Inside a hospital cart, the smaller electrical boxes, 13 kg in all, need a floor between four 40 mm square posts with 6 mm corners, centred at x = ±125, y = −70 and 150 mm. A backup supply fixes at (±70, −45) and (±70, 145), two slim units at x = ±125, y = −19 and 99, and a control box at (±70, −102), all with M5 from below. The side panels' inner faces are at x = ±203 at y = −140 and ±189 at y = 180; brackets for them stand on this part at y = −110 and 140. The front shell's sides reach back inside the panels to y = −130, with their inner faces at x = ±199. Cables pass in front of y = −150 and behind y = 190. The middle may sag by 0.2 mm. Yearly need: 100.

A flat plate does all of this, so it is cut by laser from 5 mm S235, which welds to the posts and takes the panel brackets.

It runs from y = −140 to 180 and tapers with the panels, 395 mm wide in front and 367 mm behind, which leaves 6 mm to each panel and 2 mm to the front shell's sides. The plate drops over the posts and is welded there. The four openings are 41.5 mm square with 4 mm corners, which leaves 0.75 mm all round a true post. Openings of 40.4 mm would fit a true post more closely, but 40 mm structural tube may measure 40.5 mm, and the plate would then not go on; here such a post still has 0.5 mm all round. The welds run along the posts' flat sides and bridge the gap there, which is at most 1 mm round a centred post. At the corners it may be over 2 mm, and these stay unwelded.

Taken as a strip 320 mm wide on a 250 mm span, with all 126 N in the middle, it sags 126 × 250³ / (48 × 210,000 × 3,333) = 0.06 mm. Ten 5.5 mm holes take the boxes' screws from below. The outer corners are rounded to 5 mm.

The model, in build123d:

```python
"""Shelf."""

import math
from collections import namedtuple
from build123d import *

CLEAR = {2: 2.4, 2.5: 2.9, 3: 3.4, 4: 4.5, 5: 5.5, 6: 6.6, 8: 9, 10: 11, 12: 13.5}
SEAM_Y, SEAM_Z, SEAM_X = -170, 823, 198  # where deck, front shell and side meet
SIDE_LEAN = 3
SIDE_TOE = 2.5
POST, POST_WALL, POST_X, POST_Y = 40, 3, 125, (-70, 150)
POST_HOLE, POST_HOLE_R = 41.5, 4  # passes tube that measures 40.5
SHELF_Z, SHELF_T, SHELF_Y = 690, 5, (-140, 180)
Unit = namedtuple("Unit", "at size screws sockets")
BACKUP = Unit((0, 50, SHELF_Z + SHELF_T), (170, 240, 125), (140, 190), {"in": ("rear", 68, 25), "key": ("rear", 68, 60), "controller": ("rear", -68, 25), "supply": ("front", -55, 90), "saw": ("front", 35, 90)})
SUPPLY = Unit((-125, 40, SHELF_Z + SHELF_T), (30, 160, 98), (0, 118), {"mains": ("top", 0, -60), "jacks": ("top", 0, 10), "24 V": ("top", 0, 40)})
SAW_DRIVER = Unit((125, 40, SHELF_Z + SHELF_T), (56, 150, 100), (0, 118), {"mains": ("top", 0, -60), "enable": ("top", 0, 40), "saw": ("top", 0, 10)})
JACK_BOX = Unit((0, -102, SHELF_Z + SHELF_T), (170, 52, 64), (140, 0), {
    "24 V": ("left", -10, 18), "stop": ("left", -10, 46),
    **{name: ("front", 23 * k, 25) for k, name in enumerate(("jack 3", "jack 1", "switch", "jack 5", "controller", "jack 2", "jack 4"), -3)}})


def slope(degrees):
    return math.tan(math.radians(degrees))


def outline(points):
    """A closed face in the XY plane. A third number at a point chamfers that corner, or rounds it if negative."""
    corners = []
    for before, point, after in zip([points[-1], *points], points, [*points[1:], points[0]]):
        here, size = Vector(*point[:2]), point[2] if len(point) > 2 else 0
        back, on = (Vector(*before[:2]) - here).normalized(), (Vector(*after[:2]) - here).normalized()
        half = math.radians(back.get_angle(on)) / 2
        leg = size if size >= 0 else -size / math.tan(half)
        crest = here + (back + on).normalized() * (-size / math.sin(half) + size) if size < 0 else None
        corners.append((here + back * leg, crest, here + on * leg))
    edges = []
    for (start, crest, end), following in zip(corners, [*corners[1:], corners[0]]):
        if (end - start).length > 1e-6:
            edges.append(Edge.make_line(start, end) if crest is None else Edge.make_three_point_arc(start, crest, end))
        if (following[0] - end).length > 1e-6:
            edges.append(Edge.make_line(end, following[0]))
    face = Face(Wire(edges))
    return face if face.normal_at().Z > 0 else -face


def side_x(y, z):
    return SEAM_X - (y - SEAM_Y) * slope(SIDE_TOE) - (z - SEAM_Z) * slope(SIDE_LEAN)


POSTS = [(x, y) for y in POST_Y for x in (-POST_X, POST_X)]


def unit_screws(unit):
    """Where a box's screws stand, about the middle of its underside."""
    return sorted({(a * unit.screws[0] / 2, b * unit.screws[1] / 2) for a in (-1, 1) for b in (-1, 1)})


def screws_under(*units):
    return [(unit.at[0] + x, unit.at[1] + y) for unit in units for x, y in unit_screws(unit)]


def between_sides(ys, z, gap, corner):
    front, rear = [side_x(y, z) - gap for y in ys]
    return outline([(-front, ys[0], corner), (front, ys[0], corner), (rear, ys[1], -5), (-rear, ys[1], -5)])


with BuildPart() as shelf:
    with BuildSketch():
        add(between_sides(SHELF_Y, SHELF_Z + SHELF_T, 6, -5))
        with Locations(*POSTS):
            RectangleRounded(POST_HOLE, POST_HOLE, POST_HOLE_R, mode=Mode.SUBTRACT)
        with Locations(*screws_under(BACKUP, SUPPLY, SAW_DRIVER, JACK_BOX)):
            Circle(CLEAR[5] / 2, mode=Mode.SUBTRACT)
    extrude(amount=SHELF_T)

result = shelf.part
```
